The aperture ring of a lens has to stay where the user leaves it, yet move with a fingertip through its 22 degrees. The ring is plated zinc, 42 mm outside and 33.2 mm inside. Its flat rear face runs 0.7 mm in front of a flat, lacquered steel plate, round a fixed boss of 33 mm diameter. Find something for that gap that gives an even, light drag, without grease, which would creep onto the iris leaves. It should also take up the ring's end play. 60,000 a year, dropped in by hand.

Felt suits this: it drags evenly when dry, and it gives way to small errors in the gap. A metal wave washer would press at a few points only and scratch the lacquer.

The washer is 0.8 mm thick for a gap of 0.7 mm. Squeezed by 0.1 mm, it holds the ring forward and takes up the end play. How much drag that gives depends on the grade of felt, and has to be tried.

The inside diameter is 33.4 mm, 0.2 mm clear of the boss all round, so the boss centres it without pinching. The outside is 39.6 mm, which keeps the felt 1.2 mm inside the ring's edge, where no fibres show. The band left is 3.1 mm wide, enough to pick up and drop in without tearing. It is cut on a steel-rule die.

The part in OpenSCAD (millimetres):

```openscad
// Iris felt.

$fn = 192;

felt_t = 0.8;
felt_outer = 39.6;
felt_inner = 33.4;

eps = 0.01;

module tube(outer, inner, length) {
    difference() {
        cylinder(d = outer, h = length);
        translate([0, 0, -eps])
            cylinder(d = inner, h = length + 2 * eps);
    }
}

tube(felt_outer, felt_inner, felt_t);
```
